Two AA cells lie side by side, pointing opposite ways, and have to be joined in series at the end wall of their holder. The part presses on one cell's flat minus end and carries the current, up to 1.5 A, to a brass eyelet 15.4 mm to the side, on the same wall. That eyelet has a 3.5 mm tube and a 6 mm flange, which clamps whatever lies under it. A gap of 1.3 mm along the wall is free between the bays. Depending on the cell, 2.7 to 4.3 mm remain between wall and minus end, and the contact force should stay between 2.5 and 6 N. The holder is used indoors, and we need 40,000 a year.

One piece of nickel-plated spring wire, 0.5 mm thick, makes coil, link and terminal, so there is no joint between them.

The coil is a cone of four turns, from 4.4 mm radius at the wall to 2.6 mm at the cell. The turns settle partly inside each other, so it goes down to about 1.4 mm, well under the 2.7 mm available. Its rate starts at 79,000 x 0.5^4 / (16 x 4 x 7.0 x 26.1) = 0.42 N/mm and rises from 2.3 N on, as the wide turns settle first. From a free height of 11.7 mm it presses with about 3.4 N on the shortest cell and 5.1 N on the longest. The shear stress is then about 700 MPa, moderate for spring wire.

A straight tail, 15.2 mm long, leaves the coil's base flat on the wall and passes through the 1.3 mm gap. It ends in a three-quarter eye of 3.6 mm inside diameter, which fits round the tube and lies wholly under the flange.

The part in build123d (millimetres):

```python
"""Link spring. A minus spring whose tail runs to the eye under the next bay's plus eyelet."""

import math
from build123d import *

END_PLAY = 0.1
BAY_PITCH = 15.4
WIRE, COIL_BASE_R, COIL_TIP_R, COIL_TURNS, COIL_PITCH = 0.5, 4.4, 2.6, 4, 2.8
SMALL_EYELET = (2.5, 4.6)
LARGE_EYELET = (3.5, 6)
LINK_EYE_R, END_EYE_R = ((tube + WIRE + END_PLAY) / 2 for tube, _ in (LARGE_EYELET, SMALL_EYELET))
EYE_ARC = 270
TAIL_ANGLE = 90 - math.degrees(math.asin((COIL_BASE_R - LINK_EYE_R) / BAY_PITCH))


def cone_coil(start):
    """The coil's centre line at its free length, from that angle on its base."""
    height = COIL_TURNS * COIL_PITCH
    cone = math.atan((COIL_BASE_R - COIL_TIP_R) / height)
    with BuildLine() as coil:
        Helix(COIL_PITCH / math.cos(cone), height, COIL_BASE_R, center=(0, 0, WIRE / 2), cone_angle=-math.degrees(cone))
    return coil.line.rotate(Axis.Z, start)


coil = cone_coil(TAIL_ANGLE)
with BuildPart() as spring:
    with BuildLine():
        eye = CenterArc((BAY_PITCH, 0, WIRE / 2), LINK_EYE_R, TAIL_ANGLE - EYE_ARC, EYE_ARC)
        Line(eye @ 1, coil @ 0)
        add(coil)
    with BuildSketch(Plane(eye @ 0, z_dir=eye % 0)):
        Circle(WIRE / 2)
    sweep()

result = spring.part
```
